A rail cart of 1.9 t stands on four height-adjustable legs when it is shipped empty. Design the guide that holds one leg.

The leg is a 40 mm square tube with 6 mm corner radii. It slides vertically and is pinned by one M10 bolt, which crosses it at z = 250 above the floor plane, running across the cart. The bolt's square nut, 17 wide, is welded to the guide's outer side. The guide is welded to the deck's underside at z = 398 and to the end plate beside it. The leg's centre line is 25 from that plate. In its lowest setting the leg's top is at z = 296, and it must still be guided there.

On uneven ground two legs carry everything: 9.3 kN on one bolt. 240 a year; dusty, and rarely greased.

Square tube is already a guide, so I saw S235 tube to length and cross-drill it. Its outside is 50, which puts the leg's centre 25 from the end plate it is welded to. The wall is 4.5, which leaves 41 inside: 0.5 play on each side of the leg, enough for paint and dust, but not for the weld bead inside common tube, which would jam the leg. So I order the tube with its inner bead removed, and try a painted leg in each length before I saw it. The inner corners have a radius of 4.5, smaller than the leg's 6, so the leg runs on its flats.

The tube runs from z = 225 to the deck at 398. In the lowest setting 71 mm of leg stay inside.

One 11 mm hole passes both walls at z = 250. With 9.3 kN on the bolt, each wall is pressed with 9,300 / (2 x 4.5 x 10) = 103 MPa, safe in this steel. The push is upward, into the long part of the wall. The flat outer side gives the square nut a seat for welding.

The part in build123d (millimetres):

```python
"""Leg socket."""

from build123d import *

DECK_T = 12
DECK_Z = 410  # top of the steel deck, above the floor plane
UNDER = DECK_Z - DECK_T
SOCKET_A, SOCKET_T, SOCKET_R, SOCKET_Z = 50, 4.5, 9, 225
LEG_BOLT_Z = 250
CLEAR = {4: 4.5, 6: 6.6, 8: 9, 10: 11, 12: 13.5, 16: 17.5}  # clearance holes of ISO 273


def holes(d, places):
    """Round holes, for a sketch to subtract."""
    with BuildSketch(mode=Mode.PRIVATE) as rounds:
        with Locations(*places):
            Circle(d / 2)
    return rounds.sketch


a = SOCKET_A
t = SOCKET_T
r = SOCKET_R
low = SOCKET_Z
high = UNDER
bolts = [LEG_BOLT_Z]

with BuildPart() as tube:
    with BuildSketch(Plane.XY.offset(low)):
        RectangleRounded(a, a, r)
        RectangleRounded(a - 2 * t, a - 2 * t, r - t, mode=Mode.SUBTRACT)
    extrude(amount=high - low)
    with BuildSketch(Plane.YZ):
        add(holes(CLEAR[10], [(0, z) for z in bolts]))
    extrude(amount=a, both=True, mode=Mode.SUBTRACT)

result = tube.part
```
